Two of these hold up a bench manifold, one at each end, and they are also what people carry it by.

The manifold's header is a horizontal bar with its axis 27.5 mm above the bench. Its end is a spigot of 32.92 mm diameter, 12 mm long, behind a 35 mm shoulder. The underside of the spigot has a 90 degree conical seat, 5.85 mm from the shoulder, with its apex 13.7 mm below the axis. Use it to lock the plate square and tight against the shoulder.

The manifold weighs 26 N, shared by two hands in gloves. It must stand steadily on the bench and may be up to 170 mm deep, front to back. Expect water, 70% ethanol and steam at 121 °C in the autoclave. Quantity: 2,000 a year.

The spigot sets the thickness at 12 mm, and flat bar of 6061 suits it. The outline is milled, the seat bored to 33 mm and the plate anodised.

The plate is 150 mm wide for a steady stance and 86 mm high. It stands on two 24 mm feet with a 5 mm arch between them. In the arch sits an M5 cone-point screw, tapped from below in the middle of the thickness. That is 6 mm from the shoulder, 0.15 mm beyond the header's seat, so the cone pulls the plate inwards as it tightens.

The hand slot is 138 x 29 mm with 8 mm corner radii that a cutter leaves anyway. It keeps 7 mm of metal over the bore and a 6 mm bar on top. With 13 N in the middle of that bar the stress is 13 × 138 / 4 / 72, about 6 MPa. The edges are chamfered 0.6 mm for the fingers.

The model, in CadQuery:

```python
"""End plate. X runs front to back, Y up from the bench and Z through the thickness."""

import cadquery as cq

PLATE_W, PLATE_H, PLATE_T, PLATE_R, PLATE_EDGE = 150, 86, 12, 9, 0.6
FOOT_W, FOOT_H, FOOT_R, ARCH_R = 24, 5, 1, 3.5
SLOT_W, SLOT_H, SLOT_Z, SLOT_R = 138, 29, 65.5, 8
SEAT_EDGE = 0.3
LOCK_D = 5
AXIS_Z = 27.5
SPIGOT_D = 33

arch = (
    cq.Workplane("XY")
    .rect(PLATE_W - 2 * FOOT_W, 2 * FOOT_H)
    .extrude(PLATE_T)
    .edges("|Z and >Y")
    .fillet(ARCH_R)
)

slot = (
    cq.Workplane("XY", origin=(0, SLOT_Z, 0))
    .rect(SLOT_W, SLOT_H)
    .extrude(PLATE_T)
    .edges("|Z")
    .fillet(SLOT_R)
)

spigot = cq.Workplane("XY", origin=(0, AXIS_Z, 0)).circle(SPIGOT_D / 2).extrude(PLATE_T)

lock = cq.Workplane("XZ", origin=(0, 0, PLATE_T / 2)).circle(LOCK_D / 2).extrude(-AXIS_Z)

plate = (
    cq.Workplane("XY")
    .box(PLATE_W, PLATE_H, PLATE_T, centered=(True, False, False))
    .cut(arch)
)
plate = plate.edges("|Z and >Y").fillet(PLATE_R)
plate = plate.edges("|Z and <Y").fillet(FOOT_R)

plate = plate.cut(slot).faces("|Z").edges().chamfer(PLATE_EDGE)
plate = (
    plate.cut(spigot)
    .faces("|Z")
    .edges(cq.selectors.RadiusNthSelector(-1))
    .chamfer(SEAT_EDGE)
)

result = plate.cut(lock)
```
